One piece has to tie the four arms of an 830 mm quadcopter together at its centre. Datum: the point where the arm axes cross, x and y along the arms, z up.

Each arm ends in a carbon tube, 25 mm outside, which starts 15.5 mm from the datum and has a 3.2 mm hole in its top at 22 mm. The tubes must not turn, and must come out for repair. Each motor pulls up with as much as 90 N, 415 mm out.

Support comes from four round pillars, 8 mm across with M4 screws through them. They stand at (49.5, −18.4), (18.4, −49.5) and the two opposite points, with their tops at z −2. Two 4.2 mm leads and one of 2 mm go into each tube, coming down at the centre from above.

Height is free from z −30 to 19. Hexagon pillars, 5.5 mm across flats, stand at (21.2, −21.2), (−21.2, 21.2), (60.8, 18.4) and (18.4, 60.8). We build 200 a year.

Each arm brings 90 N × 360 mm = 32 N m to the clamp's mouth, so the tubes need a long grip. I make a cross, 110 mm from end to end, milled from 6061 plate. It is bored 25.05 mm from each end to a seat at 15 mm, which gives 40 mm of bore.

Lugs 12 mm thick stand out on both sides of each arm end. On one side a 1.2 mm slit and an M4 screw draw the bore shut. The other side stays whole and stands on a pillar, in a recess 4 mm deep that locates it. An M3 thread in the top at 22 mm takes the screw that clocks the tube.

A 24 mm well through the middle lets the leads down, with its upper edge bevelled, and 22 mm passages lead them into the tubes. The long edges are chamfered 7 mm to save weight. The corners between the arms stay open for two of the hexagon pillars, and the arms end 2.6 mm short of the other two. Slitting comes last, so that the bores are cut in stiff metal.

The model, in CadQuery:

```python
"""Arm spider."""

import cadquery as cq

DIAGONAL = 830
ARM_Z = 370  # the plane of the four arms
ARM_ANGLES = (225, 315, 45, 135)  # front right, front left, rear left, rear right
MOTOR_R = DIAGONAL / 2
M4_CLEAR = 4.5
LEAD_IN = 0.5
SLIT = 1.2
SAW_D = 40  # the slits run out on this diameter
BELLY = -32
PAD_H = 3
FOLD_R = 205
ROOT_SEAT = -28
COLLAR_L = 17
TUBE_D = 25
TUBE_SPAN = 162
CLAMP_PLAY = 0.05
LUG_W = 12
CROSS_SCREW_X = -38
TUBE_END = FOLD_R + COLLAR_L + TUBE_SPAN - MOTOR_R
SHEET_T = 2  # roof of the battery bay, which lies below this piece
ROOF_Z = ARM_Z + BELLY - PAD_H - SHEET_T  # underside of the roof
FLANGE_T = 5
SPAR_Y = 22
SPAR_TOP = ROOF_Z - FLANGE_T
SPIDER_END, SPIDER_W, SPIDER_Z, SPIDER_BEVEL, SPIDER_R = 55, 28, (-14, 15), 7, 6.2
SPIDER_LUGS, SPIDER_BORE, SPIDER_WELL, WELL_BEVEL, SPIDER_SLIT = (11, 48), 22, 24, 1, (36, 31)
SPIDER_SEAT = FOLD_R + ROOT_SEAT - TUBE_SPAN
SPIDER_SCREW_R = SPIDER_SEAT + TUBE_END - CROSS_SCREW_X
SPIDER_FEET = [(x, y) for x in (-48, 48) for y in (-SPAR_Y, SPAR_Y)]  # in the aircraft's plan
SPIDER_PINCH = [(y, x) for x, y in SPIDER_FEET]
SPACER_L = 40
SPACER_SEAT_D = 8.2


def level(z):
    return cq.Workplane("XY", origin=(0, 0, z))


def bores(z, places, d, depth):
    """Round holes that start on a level, at places in the aircraft's plan."""
    return (
        level(z)
        .transformed(rotate=(0, 0, -ARM_ANGLES[2]))
        .pushPoints(places)
        .circle(d / 2)
        .extrude(depth)
    )


(bottom, top), bore, lug = SPIDER_Z, (TUBE_D + CLAMP_PLAY) / 2, LUG_W / 2
cross = (
    level(bottom)
    .rect(2 * SPIDER_END, SPIDER_W)
    .extrude(top - bottom)
    .union(level(bottom).rect(SPIDER_W, 2 * SPIDER_END).extrude(top - bottom))
    .edges("|Z")
    .filter(lambda e: max(abs(e.Center().x), abs(e.Center().y)) < SPIDER_END - 1)
    .fillet(SPIDER_R)
)
# the pair of lugs at the end of one arm
lugs = (
    level(-lug)
    .center(SPIDER_END - SPIDER_LUGS[0] / 2, 0)
    .rect(*SPIDER_LUGS)
    .extrude(LUG_W)
    .edges("|Z")
    .fillet(2)
    .union(level(-lug).center(SPIDER_END - SPIDER_W / 2, 0).rect(SPIDER_W, SPIDER_W).extrude(LUG_W))
    .edges("|Z")
    .filter(
        lambda e: abs(e.Center().x - (SPIDER_END - SPIDER_LUGS[0])) < 0.01
        and abs(abs(e.Center().y) - SPIDER_W / 2) < 0.01
    )
    .fillet(SPIDER_R)
)
seat = (
    cq.Workplane("XZ")
    .polyline([
        (0, 0),
        (0, SPIDER_BORE / 2),
        (SPIDER_SEAT, SPIDER_BORE / 2),
        (SPIDER_SEAT, bore),
        (SPIDER_END - LEAD_IN, bore),
        (SPIDER_END, bore + LEAD_IN),
        (SPIDER_END, 0),
    ])
    .close()
    .revolve(360, (0, 0, 0), (1, 0, 0))
)
well = (
    cq.Workplane("XZ")
    .polyline([
        (0, bottom),
        (SPIDER_WELL / 2, bottom),
        (SPIDER_WELL / 2, top - WELL_BEVEL),
        (SPIDER_WELL / 2 + WELL_BEVEL, top),
        (0, top),
    ])
    .close()
    .revolve(360, (0, 0, 0), (0, 1, 0))
)

spider = cross.faces("|Z").edges("not (<X or >X or <Y or >Y)").chamfer(SPIDER_BEVEL)
for k in range(4):
    spider = spider.union(lugs.rotate((0, 0, 0), (0, 0, 1), 90 * k))

# a seat for each root tube, and the well through which the leads rise
for k in range(4):
    spider = spider.cut(seat.rotate((0, 0, 0), (0, 0, 1), 90 * k))
spider = spider.cut(well)

# a screw clocks each tube, and a second draws its slit shut
spider = spider.cut(level(0).polarArray(SPIDER_SCREW_R, 0, 360, 4).circle(3 / 2).extrude(top))
(inner, aside), outer = SPIDER_SLIT, SPIDER_END + SAW_D / 2 + 2
middle, run = (inner + outer) / 2, outer - inner + SAW_D
for x, y, angle in ((middle, aside, 0), (aside, middle, 90)):
    spider = spider.cut(
        level(0)
        .pushPoints([(x, y), (-x, -y)])
        .slot2D(run, SAW_D, angle)
        .extrude(SLIT / 2, both=True)
    )
spider = spider.cut(bores(0, SPIDER_PINCH, M4_CLEAR, lug))
spider = spider.cut(bores(0, SPIDER_PINCH, 4, -lug))

# the other four lugs stand on spacers
spider = spider.cut(bores(-lug, SPIDER_FEET, M4_CLEAR, LUG_W))
spider = spider.cut(bores(SPAR_TOP + SPACER_L - ARM_Z, SPIDER_FEET, SPACER_SEAT_D, -lug))

result = spider
```
